Design the moving clamp of a screw terminal for wires up to 7.9 mm across. The screw turns in place with its tip on a fixed copper strap. Your part rides on its thread and is drawn forward, squeezing the wire against the strap's back.

Sizes count from the screw's axis and the strap's front face.
- Screw: M5 x 0.8, tightened to 2.5 N·m, at most 2.8; underside of head 12.2 mm ahead.
- Strap: 8 x 1.2 mm, running parallel to the wire. Clear opening behind it: 8.2 mm, closing to within 0.2 mm.
- Pocket: 12 mm wide, 9.9 mm along the wire, ending 11 mm behind. It must stop the part from turning.
- Shutter: a 1.5 mm plastic plate, flush with the end where the wire enters, filling the space behind the clamping face. Its arms are 11.6 mm apart; with the clamp open, their 0.5 mm hooks lie 0.55 to 2.25 mm behind.

Five terminals a product: 300,000 a year.

At 2.8 N·m an M5 screw pulls with about 2.8 / (0.2 × 0.005) = 2,800 N, and the clamp must pass that round the strap to the wire. A closed loop does this with its two sides in tension. At the shutter's notches each side is 8 x 1.5 mm: 1,400 / 12 = 117 MPa.

The loop is stamped and folded from 1.5 mm strip of annealed 22MnB5, a cheap way to make 300,000 a year. One layer would hold only 1.9 turns of thread, so the ends overlap at the front and are tapped together, giving 3.8 turns. Hardening protects the thread, and zinc the surface.

Inside, 8.6 mm clears the 8 mm strap. Outside, 11.6 x 9.5 mm slides in the pocket without turning. Notches 1.5 mm deep take the shutter flush.

The back wall is the weak point. A hard wire touching it on one line gives at least 2,800 × 8.6 / 8 = 3,000 N·mm on 3 mm³, or 1,000 MPa. DC01, the plainer strip, yields at 280 MPa or less. Even yielding right through, with 8 × 1.5² / 4 = 4.5 mm³, a wall of it would hold only 8 × 4.5 × 280 / 8.6 = 1,200 N on that line, or 2,300 N once the copper flattens and spreads the load evenly. A thin hard case is no sure help.

It would bend before the screw is tight. So the strip is 22MnB5, hardened right through after folding and tapping to a yield of at least 1,000 MPa. The wall then holds 8 × 4.5 × 1,000 / 8.6 = 4,200 N on a line, against the screw's 2,800 N. The zinc is a flake coating, as electroplating can embrittle steel this hard. The hardened clamp must still be tested on a solid wire at 2.8 N·m.

The model, in build123d:

```python
"""Cage, drawn open.

The origin is on the screw's axis, in the middle of the front wall's inner layer: 0.95 mm ahead of the strap's front face.
y points behind, z along the wire to the end where it enters.
"""

from build123d import *

DRAFT = 0.6
PLAY = 0.2
SCREW_D = 5
STRAP_T = 1.2
CAGE_T = 1.5
CAGE_R = 0.75
CAGE_H = 9.5
CAGE_W = 10.1
SHUTTER_T = 1.5
OPENING = 8.2
CAGE_DEPTH = CAGE_T + PLAY + STRAP_T + OPENING
CAGE_PATH = [(3.8, 0), (-CAGE_W / 2, 0), (-CAGE_W / 2, CAGE_DEPTH), (CAGE_W / 2, CAGE_DEPTH),
             (CAGE_W / 2, -CAGE_T - 0.05), (-4.6, -CAGE_T - 0.05)]  # (x, y); the ends overlap
SHUTTER_SEAT, BARB_Y = CAGE_DEPTH - CAGE_T / 2 - CAGE_R, (1.5, 3.3)
CUT = Mode.SUBTRACT


def rect(u0, u1, v0, v1):
    return [(u0, v0), (u1, v0), (u1, v1), (u0, v1)]


def about(middle, size):
    return middle - size / 2, middle + size / 2


def prism(outline, start, end, mode=Mode.ADD, taper=DRAFT, plane=Plane.YZ, play=0):
    """Extrudes an outline from start to end along the plane's normal; it narrows by the draft."""
    with BuildPart(mode=Mode.PRIVATE) as feature:
        with BuildSketch(plane.offset(start)):
            Polygon(*outline, align=None)
            if play:
                offset(amount=play, kind=Kind.INTERSECTION)
        way = plane.z_dir * (1 if end > start else -1)
        extrude(amount=abs(end - start), dir=way)
        if taper:
            walls = [f for f in feature.faces() if abs(f.normal_at().dot(way)) < 0.5]
            draft(walls, Plane(plane.offset(start).origin, z_dir=way), taper)
    return add(feature.part, mode=mode)


def strip(path, t, r, start, end, plane=Plane.YZ):
    """Sheet of thickness t along a centre line, bent to the inside radius r."""
    with BuildSketch(plane.offset(start)) as section:
        with BuildLine():
            FilletPolyline(*path, radius=r + t / 2)
        trace(line_width=t)
    extrude(section.sketch, amount=end - start, dir=plane.z_dir)


with BuildPart() as cage:
    strip(CAGE_PATH, CAGE_T, CAGE_R, *about(0, CAGE_H), Plane.XY)
    for notch in (BARB_Y, (SHUTTER_SEAT, CAGE_DEPTH + CAGE_T)):
        prism(rect(*notch, CAGE_H / 2 - SHUTTER_T, CAGE_H), -CAGE_W, CAGE_W, CUT, 0)
    Cylinder(SCREW_D / 2, 4 * CAGE_T, rotation=(90, 0, 0), mode=CUT)  # 3.8 turns of M5 through both layers, then hardened right through

result = cage.part
```
